At the rear of a drone's battery slide, one piece must stop the carrier, refuse it when reversed, and hold the aircraft's two power connectors. The datum is the floor plate's underside at the thrust centre, x forward. The carrier's plate, 3 mm thick and 56 mm wide, runs 0.3 mm below it in rebated rails, which begin at x = -67 and whose lips under the plate are 50 mm apart. A catch at the plate's front holds its rear edge at x = -61, and this may be pushed 1.2 mm further; it has a notch 4.6 mm wide and 12 mm deep at y = 11.5. The front edge slopes back by 15.6 mm from a tip 6 mm wide to the plate's sides. Two rubber buffers, 8 x 6 x 4 mm, press on the rear edge. The connectors are 26 mm long and 11 mm thick, and taper to 8 mm over the last 8 mm at the lead. Their 6.5 mm leads rise to x = -66.5, y = ±5, 14 mm above the datum, through a 21.5 x 24.1 mm opening centred at x = -73, and want a 19.5 mm bend. M3 screws come down at (-75, ±26). Hands push with 40 N. Make 200 a year.

Slanted bores, curved lead tunnels and pockets in one piece rule out simple machining, and 200 a year won't pay for a mould with slides. I print it in PA12 powder.

- A 6 mm thick bar takes the two screws in heat-set inserts. A 3.3 mm tongue runs forward between the rails to x = -62.2, where it stops the plate.
- A 4 mm finger reaches 10 mm past the plate's resting edge into its notch. A reversed plate meets it with solid edge and stays over 5 mm short of home.
- The buffers are glued into pockets open at the front and below, and stand 0.8 mm past the resting edge.
- The connector seats slope 40° below horizontal, so the leads turn 50° and not 90°. They are 11.2 mm bores at 13 mm pitch, in a 16 mm long grip with 1.6 mm walls. Their inner 8 mm narrow to 8.2 mm and take the push of plugging in; glue holds the connectors against the pull of unplugging.
- A 3 mm collar fills the floor opening and keeps the leads off its routed edge.

The model, in build123d:

```python
"""End stop. z = 0 is the floor plate's underside. It stops and keys the slide plate, and holds the aircraft's connector halves clear of the propellers."""

from build123d import *

M3_CLEAR = 3.2
INSERT_D, INSERT_L = 4, 4  # M3 heat-set insert
PLATE_T = 3
SOLE, LANDING_T = 2, 4
BATTERY_Z = SOLE + LANDING_T
BATTERY_H = 45
PAD_T, SLIDE_PLAY = 1, 0.3
SLIDE_Z = BATTERY_Z + BATTERY_H + PAD_T
FLOOR_Z = SLIDE_Z + PLATE_T + SLIDE_PLAY
BAY_Z = FLOOR_Z + PLATE_T
FLOOR_W = 70
SLIDE_REAR = -61
RAIL_W = 10
STOP_X, STOP_W, STOP_T, STOP_SCREW_Y = -75, 12, 6, 26
FINGER_Y, FINGER_W, FINGER_L = 11.5, 4, 10  # an off-centre finger holds a reversed carrier over 5 mm short of the catch
BUFFER_SIZE, BUFFER_Y, BUFFER_SQUEEZE = (8, 6, 4), 19, 0.8  # two rubber buffers press the slide plate into the catch with 15 N
OVERTRAVEL = 1.2
WALL = 1.6
TAIL_BAY_X = -72
POWER_Z = BAY_Z + 11
POWER_PADS = {"battery": [(5.5, 5), (5.5, -5)], "controller": [(10, 11.8), (10, -11.8)], "tail": [(-2, 2.4), (-2, -2.4)], "nose": [(-6.8, -2.4), (-6.8, 2.4)]}  # plus, minus
BULLET_Y = 6.5
BULLET_DIP = 40
BULLET_D = 11
BULLET_GRIP = 16
COLLAR_X, COLLAR_SIZE = -73, (21, 23.6)  # the end stop's collar keeps the battery leads off the floor plate
MAIN_D = 6.5
MAIN_BEND = 3 * MAIN_D
ON_BASE = (Align.CENTER, Align.CENTER, Align.MIN)
HANGING = (Align.CENTER, Align.CENTER, Align.MAX)


def both(*points):
    """Each point, and its mirror image across the centre line."""
    return [(x, side * y) for x, y in points for side in (-1, 1)]


def rounded(points):
    """A face through the corners (x, y, radius)."""
    with BuildSketch() as outline:
        Polygon(*[p[:2] for p in points], align=None)
        for x, y, radius in points:
            if radius:
                fillet(outline.vertices().sort_by_distance((x, y, 0))[0], radius)
    return outline.sketch


def symmetric(half):
    """A rounded face from its left half, listed from the nose to the tail."""
    return rounded(half + [(x, -y, r) for x, y, r in reversed(half)])


STOP_SCREWS = both((STOP_X, STOP_SCREW_Y))
BUFFERS = both((SLIDE_REAR + BUFFER_SQUEEZE - BUFFER_SIZE[0] / 2, BUFFER_Y))
BULLET_PLACE = Pos(TAIL_BAY_X + POWER_PADS["battery"][0][0] - MAIN_BEND, 0, POWER_Z) * Rot(0, -90 - BULLET_DIP, 0) * Pos(-MAIN_BEND, 0, 0)

rear, front, face = STOP_X - STOP_W / 2, STOP_X + STOP_W / 2, SLIDE_REAR - OVERTRAVEL
place, seat = Pos(0, 0, -FLOOR_Z) * BULLET_PLACE, BULLET_D / 2 + 0.1
with BuildPart() as stop:
    with BuildSketch(Plane(place)):
        SlotCenterToCenter(2 * BULLET_Y, 2 * (seat + WALL), rotation=90)
    extrude(amount=BULLET_GRIP)
    split(bisect_by=Plane.XY, keep=Keep.BOTTOM)
    extrude(symmetric([(front, STOP_SCREW_Y + 6, 1), (rear, STOP_SCREW_Y + 3, 3)]), STOP_T, dir=(0, 0, -1))
    with Locations(((front + face) / 2, 0)):
        Box(face - front, FLOOR_W - 2 * (RAIL_W + SLIDE_PLAY), PLATE_T + SLIDE_PLAY, align=HANGING)
    with BuildSketch():
        with Locations((SLIDE_REAR + FINGER_L / 2 - FINGER_W / 2, FINGER_Y)):
            SlotOverall(FINGER_L + FINGER_W, FINGER_W)
    extrude(amount=-PLATE_T)
    with BuildSketch():
        with Locations((COLLAR_X, 0)):
            RectangleRounded(*COLLAR_SIZE, 3)
    extrude(amount=PLATE_T)
    with Locations(*BUFFERS):
        Box(BUFFER_SIZE[0], BUFFER_SIZE[1] + 1, BUFFER_SIZE[2], align=HANGING, mode=Mode.SUBTRACT)
    for y in (-BULLET_Y, BULLET_Y):
        mouth = Plane(place * Pos(0, y, 0))
        with Locations(mouth):
            Cone(seat - 1.5, seat, 8, align=ON_BASE, mode=Mode.SUBTRACT)
            with Locations((0, 0, 8)):
                Cylinder(seat, BULLET_GRIP, align=ON_BASE, mode=Mode.SUBTRACT)
        with BuildSketch(mouth):
            Circle(MAIN_D / 2 + 0.35)
        revolve(axis=Axis(mouth.origin + mouth.x_dir * MAIN_BEND, (0, -1, 0)), revolution_arc=90 - BULLET_DIP, mode=Mode.SUBTRACT)
    with Locations(*STOP_SCREWS):
        Hole(INSERT_D / 2, INSERT_L)
        Hole(M3_CLEAR / 2)

result = stop.part
```
